This piston runs in a 50 mm air cylinder with a 150 mm stroke between stop faces 185 mm apart. It carries two lip seals (50 x 42 x 3.25 mm), a split guide band 49.75 mm across, 1.5 mm thick and 11.7 mm wide, a split magnet ring (46.4 x 42 x 5 mm) and a snap-on bumper, 1.5 mm proud, on each face. It is clamped on an 11.96 mm rod pilot, between a 25 mm sleeve in front and a 27.4 mm nut behind, with an 11.5 x 1.5 mm O-ring sealing the pilot. At the rear stop face, a fixed tube of 36.2 mm outside diameter projects 27.5 mm toward the piston, with a return spring inside it that must push on the piston. Pressures are 10 bar in front and an estimated 27 bar at the rear; 10,000 a year.

Seal grooves need close diameters that run true with the bore, so the piston is turned from 6061-T6 bar.

Stroke and bumpers leave 185 − 150 − 3 = 32 mm of length. The fixed tube must go inside, so the piston is a cup: a 37 mm recess, 28 mm deep, clears the tube by 0.4 mm a side and 2 mm at its end. The spring pushes on the 4 mm web. At the edge of the sleeve that backs it, 27 bar shears that web with 4,000 / (π × 25 × 4) = 13 MPa. Bending counts for more: the 4,000 N acts on average 6.9 mm outside that edge, which without help from the cup's wall or the front pressure makes 6 × 4,000 × 6.9 / (π × 25 × 4²) = 132 MPa, against a yield of at least 240 MPa.

The lands are 49 mm across, so band and seals touch the bore first. The magnet lies in a deeper groove under the band, which saves length and keeps the split ring in. Under the seal grooves 2.5 mm of wall remains, under the rear bumper groove 2.25 mm.

The O-ring's seat, 14.4 mm wide and 2 mm deep, squeezes the 1.5 mm cord to 1.22 mm. Its mouth widens at 20° so that the stretched ring slips in.

The model, in CadQuery:

```python
"""Piston: z = 0 is its front face, +z runs to the rear."""

from math import radians, tan
import cadquery as cq

BORE = 50
STROKE = 150
BODY_LEN = 106 + STROKE  # between the cylinder's front and rear mounting faces
CAP_LEN = 29.5
SPIGOT_LEN = 6
SPIGOT_END = CAP_LEN + SPIGOT_LEN
LEAD = 0.3  # chamfer at the recess's mouth
BUMPER_PROUD = 1.5
PISTON_X = SPIGOT_END + BUMPER_PROUD
PISTON_LEN = BODY_LEN - STROKE - 2 * PISTON_X
PISTON_D, PISTON_WEB, PISTON_BORE, RECESS_D = BORE - 1, 4, 12, 37  # only the wear band and the seals touch the bore
BEAD_D = 43
BUMPER_GROOVE_D = 41.5
BUMPER_GROOVE = (1, 2.5)
GROOVE_D, LIP_GROOVE = 42, (4.5, 8)
BAND_WIDTH = 11.7
BAND_THICK = 1.5
BAND_OD = BORE - 0.25
BAND_GROOVE_D, BAND_GROOVE_WIDTH = BAND_OD - 2 * BAND_THICK, BAND_WIDTH + 0.3
MAGNET_WIDTH = 5
RING_SEAT_D = 14.4
RING_SEAT_DEPTH = 2
RING_LEAD_ANGLE, RING_SEAT_LEAD = 20, 0.8  # the O-ring's lead-ins on rod and piston, to ISO 3601-2
RING_LEAD_SLOPE = tan(radians(RING_LEAD_ANGLE))
PISTON_NOSE = [(BEAD_D / 2 - 0.4, 0), (BEAD_D / 2, 0.4), (BEAD_D / 2, BUMPER_GROOVE[1]), (PISTON_D / 2 - 0.5, BUMPER_GROOVE[1]), (PISTON_D / 2, BUMPER_GROOVE[1] + 0.5)]
PISTON_GROOVES = [(BUMPER_GROOVE_D, *BUMPER_GROOVE), (GROOVE_D, *LIP_GROOVE),
                  (BAND_GROOVE_D, (PISTON_LEN - BAND_GROOVE_WIDTH) / 2, (PISTON_LEN + BAND_GROOVE_WIDTH) / 2), (GROOVE_D, (PISTON_LEN - MAGNET_WIDTH) / 2, (PISTON_LEN + MAGNET_WIDTH) / 2),
                  (GROOVE_D, PISTON_LEN - LIP_GROOVE[1], PISTON_LEN - LIP_GROOVE[0]), (BUMPER_GROOVE_D, PISTON_LEN - BUMPER_GROOVE[1], PISTON_LEN - BUMPER_GROOVE[0])]
PISTON_RECESS = [(RECESS_D / 2 + LEAD, PISTON_LEN), (RECESS_D / 2, PISTON_LEN - LEAD), (RECESS_D / 2, PISTON_WEB), (PISTON_BORE / 2, PISTON_WEB)]
PISTON_RING_SEAT = [(RING_SEAT_D / 2 + RING_SEAT_LEAD * RING_LEAD_SLOPE, 0), (RING_SEAT_D / 2, RING_SEAT_LEAD), (RING_SEAT_D / 2, RING_SEAT_DEPTH), (PISTON_BORE / 2, RING_SEAT_DEPTH)]


def section(points):
    """A half section in the XZ plane, to be revolved about Z."""
    return cq.Workplane("XZ").polyline(points).close()


def groove(d, start, end, to_d):
    """The section of a square groove from the diameter to_d down to its floor, d."""
    return section([(d / 2, start), (to_d / 2, start), (to_d / 2, end), (d / 2, end)])


piston = section([*PISTON_NOSE, *[(r, PISTON_LEN - z) for r, z in reversed(PISTON_NOSE)], *PISTON_RECESS, *reversed(PISTON_RING_SEAT)]).revolve(360, (0, 0, 0), (0, 1, 0))
for d, start, end in PISTON_GROOVES:
    piston = piston.cut(groove(d, start, end, BORE).revolve(360, (0, 0, 0), (0, 1, 0)))

result = piston
```
